A micro servo for a flying model needs its underside closed, round a motor that hangs lower than everything else. Every tenth of a gram counts.

Datum: output axis, x toward the motor, z 0 at the flat underside; millimetres.

- Joins a 16.6 × 8.1 case at z 4.2, from x −4.3, with a Ø1.0 locating hole at (11.25, −3.05).
- M1 screws come from above at (−3.25, ±3.05), tips at z 1.9, and must hold here. Another passes upward at (11.25, 3.05), its head under z 0.
- Motor Ø4 at x 7.655 ends at z −4.05. Two Ø0.3 wires leave its lower end toward the output and rise to the board.
- Circuit board's underside at z 4.0, to be backed near the side walls at x −1.95 and 4.7.
- Three Ø0.8 wires side by side leave at the output end, undersides at z 0.6, pressed down from above.
- Free depth: to z −7.
- Quantity: 300,000 a year.

Only the motor needs the extra depth, so I leave the floor at z 0 and hang a local shroud from it, 4.8 deep. Deepening the whole cover, corner posts and all, would add about 0.13 g. It is one nylon moulding.

The shroud is 6.3 across with a 5.0 bore, leaving half a millimetre round the motor. Its side toward the output is square and forms a channel where the two wires climb. A chamfer at the top of the bore leads motor and wires in. Two slots in the shroud bare the motor's can.

Four ledges rise from the floor to z 3.9, just short of the board, so it can't drop. The end wall has an open notch 2.6 wide with its floor at 0.6, for 2.4 of wire laid flat; being open, it lets the lead be laid in from above.

The upper screws form threads in 0.8 pilots and engage 2.3. The third corner has a 1.1 clearance hole, the fourth a peg 0.94 across.

The part in build123d (millimetres):

```python
"""Bottom cover."""

import math
from build123d import *

LENGTH, WIDTH, CORNER = 16.6, 8.1, 0.4
OUTPUT_END = -4.3
MIDDLE = OUTPUT_END + LENGTH / 2
LOWER_SEAM = 4.2
CROWN = 17.9
SEAM_BREAK = 0.1  # the chamfer that marks each seam
WALL, DRAFT = 0.6, 0.6  # wall and its draft in degrees
POST_LENGTHWISE, POST_ACROSS = 14.5, 6.1  # spacing of the corner posts
POST_RADIUS, ROOM_CORNER, FLOOR_ROUND = 1.0, 0.3, 0.15
SCREW_X, PEG_X = MIDDLE - POST_LENGTHWISE / 2, MIDDLE + POST_LENGTHWISE / 2
SCREW_SPOTS = [(SCREW_X, side * POST_ACROSS / 2) for side in (-1, 1)]
PEG_SPOT, BOTTOM_SCREW_SPOT = [(PEG_X, side * POST_ACROSS / 2) for side in (-1, 1)]  # at the motor end
PEG_HOLE, PEG_LENGTH = 1.0, 1.5  # the peg locates the cover on the case; the screws hold it
PEG_PLAY = 0.06
CLEAR, GAP, LEAD_IN = 0.1, 0.05, 0.1  # room between fixed pieces, overlap of features, and chamfer at a mouth
BOARD_SEAT = 4.8
RIB_X, RIB_WIDTH, RIB_DEPTH = (-1.95, 4.7), 0.8, 0.6  # ribs and ledges that shut the board in
SHROUD_LENGTH, SHROUD_DIAMETER, BOTTOM_ROUND = 4.8, 6.3, 0.3
SHROUD_BORE, SHROUD_FUNNEL = 5.0, 0.25  # the funnel at its mouth leads the motor and its wires in
CHANNEL_X, CHANNEL_WIDTH = 4.1, 4.2  # the square side of the shroud, which houses the motor leads
WINDOW_WIDTH, WINDOW_ANGLES = 1.1, (-90, -45)
NOTCH_WIDTH = 2.6  # for the lead
MOTOR_CENTRES, CENTRES = 3.73, 3.925  # together, the motor's distance from the output axis
MOTOR_X = CENTRES + MOTOR_CENTRES
CASE_SCREW = (1.0, 0.25, 16, 1.9, 0.7)
CASE_CLEAR = 1.1
CASE_PILOT = 0.8
TIP_ROOM = 0.6  # beyond the tip of each screw
MOTOR = 4.0
BOARD_THICK = 0.8
BOARD_Z = BOARD_SEAT - BOARD_THICK
ON_BASE = (Align.CENTER, Align.CENTER, Align.MIN)


def level(z):
    return Plane.XY.offset(z)


def case_outline(inset=0.0):
    with BuildSketch() as outline:
        with Locations((MIDDLE, 0)):
            RectangleRounded(LENGTH - 2 * inset, WIDTH - 2 * inset, CORNER)
    return outline.sketch


def room_outline(inset=0.0):
    """The room inside the walls, between the four corner posts."""
    post = POST_RADIUS + inset
    with BuildSketch() as room:
        with Locations((MIDDLE, 0)):
            Rectangle(LENGTH - 2 * (WALL + inset), WIDTH - 2 * (WALL + inset))
            with GridLocations(POST_LENGTHWISE + 2, POST_ACROSS + 2, 2, 2):
                RectangleRounded(2 + 2 * post, 2 + 2 * post, post, mode=Mode.SUBTRACT)
        at_walls = [corner for corner in room.vertices() if max(abs(corner.Y) - POST_ACROSS / 2, abs(corner.X - MIDDLE) - POST_LENGTHWISE / 2) > 0.01]
        fillet(at_walls, ROOM_CORNER - inset / 2)
    return room.sketch


def shroud_outline(diameter, inset=0.0):
    with BuildSketch() as shroud:
        with Locations((MOTOR_X, 0)):
            Circle(diameter / 2)
        with Locations((CHANNEL_X + inset, 0)):
            RectangleRounded(MOTOR_X - CHANNEL_X, CHANNEL_WIDTH - 2 * inset, BOTTOM_ROUND, align=(Align.MIN, Align.CENTER))
        fillet(shroud.vertices().filter_by_position(Axis.X, CHANNEL_X + inset + 2 * BOTTOM_ROUND, MOTOR_X), BOTTOM_ROUND)
    return shroud.sketch


def shroud_room():
    return drafted(shroud_outline(SHROUD_BORE, WALL), WALL, WALL - SHROUD_LENGTH)


def ribs_outline(places):
    """Upright ribs on both side walls."""
    with BuildSketch() as ribs:
        with Locations(*[(x, side * (WIDTH / 2 - WALL - RIB_DEPTH / 4)) for x in places for side in (-1, 1)]):
            Rectangle(RIB_WIDTH, 1.5 * RIB_DEPTH)
    return ribs.sketch


def drafted(outline, start, end, rounded=0.0):
    """Prisms of the outline along Z that narrow by the draft from start to end, where their edges may be rounded."""
    way = (0, 0, math.copysign(1, end - start))
    prisms = []
    for face in outline.faces():
        with BuildPart() as prism:
            extrude(level(start) * face, amount=abs(end - start), dir=way)
            draft(prism.faces().filter_by(Axis.Z, reverse=True), Plane((0, 0, start), z_dir=way), DRAFT)
            if rounded:
                fillet(prism.faces().sort_by(Axis((0, 0, 0), way))[-1].edges(), rounded)
        prisms.append(prism.part)
    return prisms


def bore(x, y, diameter, start, end):
    """A bore along Z whose mouth at start has a lead-in; it is subtracted from a piece."""
    way = math.copysign(1, end - start)
    lead = min(LEAD_IN, diameter / 12)
    with BuildPart() as tool:
        with BuildSketch(Plane(origin=(x, y, 0), x_dir=(1, 0, 0), z_dir=(0, -1, 0))):
            with BuildLine():
                Polyline((0, start), (diameter / 2 + lead, start), (diameter / 2, start + way * lead), (diameter / 2, end), (0, end), close=True)
            make_face()
        revolve(axis=Axis((x, y, 0), (0, 0, 1)))
    return tool.part


def peg():
    with BuildPart() as pin:
        Cylinder((PEG_HOLE - PEG_PLAY) / 2, PEG_LENGTH, align=ON_BASE)
        chamfer(pin.edges().sort_by(Axis.Z)[-1], 2 * LEAD_IN)
    return pin.part


def lead_notch(depth):
    """The notch for the lead in the bottom cover's end wall, from the inside outward."""
    with BuildPart() as notch:
        with BuildSketch(Plane.YZ.offset(OUTPUT_END + WALL + 0.1)):
            with Locations((0, LOWER_SEAM)):
                Trapezoid(NOTCH_WIDTH + 0.1, LOWER_SEAM - WALL, 90 - DRAFT, rotation=180, align=(Align.CENTER, Align.MIN))
        extrude(amount=-depth)
    return notch.part


def shroud_windows():
    """The two slots in the shroud that bare the motor's can."""
    with BuildSketch() as window:
        with Locations(*[Location((MOTOR_X, 0, 0), (0, 0, angle)) for angle in WINDOW_ANGLES]), Locations((MOTOR / 2, 0)):
            Rectangle(SHROUD_DIAMETER - MOTOR, WINDOW_WIDTH, align=(Align.MIN, Align.CENTER))
    return drafted(window.sketch, -SHROUD_LENGTH, 0)


with BuildPart() as cover:
    add(drafted(case_outline(), LOWER_SEAM, 0, BOTTOM_ROUND))
    chamfer(cover.faces().sort_by(Axis.Z)[-1].edges(), SEAM_BREAK)
    add(drafted(shroud_outline(SHROUD_DIAMETER), 0, -SHROUD_LENGTH, BOTTOM_ROUND / 2))
    add(drafted(room_outline(), LOWER_SEAM, WALL, FLOOR_ROUND), mode=Mode.SUBTRACT)
    chamfer(cover.faces().sort_by(Axis.Z)[-1].inner_wires()[0].edges(), LEAD_IN)  # it leads the board in
    add(shroud_room(), mode=Mode.SUBTRACT)
    floor = cover.faces().filter_by(Plane.XY).filter_by_position(Axis.Z, WALL - GAP, WALL + GAP)[0]
    chamfer(floor.inner_wires()[0].edges(), SHROUD_FUNNEL)
    add(shroud_windows(), mode=Mode.SUBTRACT)
    add(lead_notch(2 * WALL), mode=Mode.SUBTRACT)

    # Ledges that back the board
    add(drafted(ribs_outline(RIB_X), WALL, BOARD_Z - CLEAR))

    for x, y in SCREW_SPOTS:
        add(bore(x, y, CASE_PILOT, LOWER_SEAM, CROWN - CASE_SCREW[2] - TIP_ROOM), mode=Mode.SUBTRACT)
    add(bore(*BOTTOM_SCREW_SPOT, CASE_CLEAR, 0, LOWER_SEAM), mode=Mode.SUBTRACT)
    with Locations((*PEG_SPOT, LOWER_SEAM)):
        add(peg())

result = cover.part
```
